This contact joins the plus pole of one AA cell to the minus pole of the next, at the end of a toy's battery bay.

- Datum: the bay's open lower face, midway between the two cells.
- The cells' axes lie 15.2 mm apart and 7.6 mm up.
- A coil spring, 4.6 mm in inside diameter, is soldered on at the minus pole and presses with about 4 N. It must stay centred.
- The bay's roof begins at 15.1 mm and is 1.6 mm thick, with a slot of 3.2 by 1 mm over the datum.
- Upright grooves, 0.6 mm wide, take both side edges. Their floors are 26.6 mm apart, and they are open from below.
- It carries 0.5 A, resists damp and leaking cells, and may not fall out when the cells are changed.
- 200,000 a year.

The coil spring does the pressing, so the contact itself can be a stiff flat plate. That allows plain DC01 steel, 0.4 mm thick, where a sprung contact would need a spring alloy. Nickel plating takes care of damp and solder. At this number a stamping die pays easily.

The plate is 26.2 mm wide, 0.2 mm short of each groove's floor, and slides up from below with rounded corners leading. It fills the bay from 2.5 mm up to the roof.

Two domes stand 0.6 mm proud, one on each cell's axis. One meets the plus pole at a definite spot. The other is 3.8 mm across at its foot and sits inside the 4.6 mm spring, which centres it for soldering. Because the domes are alike, the same part serves either way round.

A 3 mm tag goes up through the roof and is folded flat over it, with an inside radius of 0.4 mm. That locks the plate without a screw or glue.

CAD program (CadQuery, mm):

```python
"""Bridge contact, with its tag folded. From the datum, x runs across the cells and y up; z runs from the bay's end wall toward the cells."""

import cadquery as cq

WALL = 1.6
CELL_PITCH = 15.2
CELL_Z = 7.6
BAY_H = 15.1
CONTACT_T, CONTACT_W, CONTACT_LOW, TAG_W, TAG_L = 0.4, 11, 2.5, 3, 3
CONTACT_DOME = (2.6, 0.6)  # meets a cell's plus pole, or centres the spring
ROOF = BAY_H + WALL


def contact_domes(bridge):
    return [(side * CELL_PITCH / 2, CELL_Z) for side in (1, -1)] if bridge else [(0, CELL_Z)]


def contact_plate(bridge):
    """The plate with a dome in line with each cell."""
    d, high = CONTACT_DOME
    cone = cq.Solid.makeCone(d / 2 + high, d / 2, high)
    domes = cq.Workplane("XY").pushPoints(contact_domes(bridge)).eachpoint(lambda loc: cone.moved(loc))
    return (
        cq.Workplane("XY", origin=(0, (CONTACT_LOW + BAY_H) / 2, 0))
        .box(CONTACT_W + CELL_PITCH * bridge, BAY_H - CONTACT_LOW, CONTACT_T, centered=(True, True, False))
        .edges("|Z")
        .fillet(1.5)
        .union(domes.translate((0, 0, CONTACT_T)))
        .cut(domes)
    )


bridge = True

r = CONTACT_T
# The tag's side profile: straight up the plate, then folded toward the cells
tag = (
    cq.Workplane("YZ")
    .moveTo(BAY_H - 1, 0)
    .lineTo(ROOF - r, 0)
    .tangentArcPoint((ROOF + CONTACT_T, CONTACT_T + r), relative=False)
    .lineTo(ROOF + CONTACT_T, CONTACT_T + r + TAG_L - 1)
    .lineTo(ROOF, CONTACT_T + r + TAG_L - 1)
    .lineTo(ROOF, CONTACT_T + r)
    .tangentArcPoint((ROOF - r, CONTACT_T), relative=False)
    .lineTo(BAY_H - 1, CONTACT_T)
    .close()
    .extrude(TAG_W / 2, both=True)
)

result = contact_plate(bridge).union(tag)
```
